- The fixed rubbing face of a spring-applied motor brake. A friction disc is pressed against it with 205 N, and sometimes catches a turning rotor.
- The disc rubs on a band from 36 to 46 mm diameter.
- Three spacers, 5 mm outside and 3.1 mm bore, stand behind the plate on a 52 mm circle, 120 degrees apart. Each is clamped by an M3 × 16 button-head screw, which must reach at least 4 mm into a thread 8.45 mm behind the plate's rubbing face.
- A hub 25 mm across turns through the middle.
- Motor leads pass outside, from 29.3 mm off the axis.
- The brake's gap is 0.15 mm, so the face must be flat.
- Dry, about 100 °C; 3,000 a year.

Flatness matters most here: a bow of a tenth of a millimetre would use up most of the 0.15 mm gap. I laser-cut the ring from S235 and grind both faces, to 2.8 mm. A thin nickel coat keeps rust off the rubbing band, since rust could make the disc stick.

The outside is 58 mm. That leaves 3 mm from the screw circle to the edge and keeps the rim 0.3 mm inside the leads. Grinding leaves the rim's edges sharp, and a lead that shakes across those 0.3 mm would chafe on them. So both rim edges are broken by 0.3 mm after grinding, before the nickel goes on. The flat then ends 2.7 mm outside the screw circle: the spacers still sit wholly on it, and the 5.7 mm screw heads overhang it by a harmless 0.15 mm. The 28 mm bore clears the hub by 1.5 mm all round.

The three holes are 3.2 mm, close on M3, so the plate cannot wander. One face of the disc puts 1.25 N m into the plate, about 16 N at each screw, which clamping friction holds.

At 2.8 mm the plate leaves 4.75 mm of each screw for the thread.

The model, in CadQuery:

```python
"""Brake counter plate."""

import math
import cadquery as cq

YOKE_D = 58
SPACER_PCD = 52
COUNTER_T, COUNTER_BORE, COUNTER_HOLE = 2.8, 28, 3.2
EDGE_BREAK = 0.3  # on both rim edges, after grinding: the motor leads pass close by
LEAD_ANGLE = 210


def polar(radius, angle):
    return (radius * math.cos(math.radians(angle)), radius * math.sin(math.radians(angle)))


BRAKE_ANGLES = [LEAD_ANGLE + a for a in (60, 180, 300)]
SPACERS = [polar(SPACER_PCD / 2, a) for a in BRAKE_ANGLES]

result = (
    cq.Workplane("XY")
    .circle(YOKE_D / 2)
    .extrude(COUNTER_T)
    .edges()
    .chamfer(EDGE_BREAK)
    .cut(cq.Workplane("XY").circle(COUNTER_BORE / 2).extrude(COUNTER_T))
    .cut(cq.Workplane("XY").pushPoints(SPACERS).circle(COUNTER_HOLE / 2).extrude(COUNTER_T))
)
```
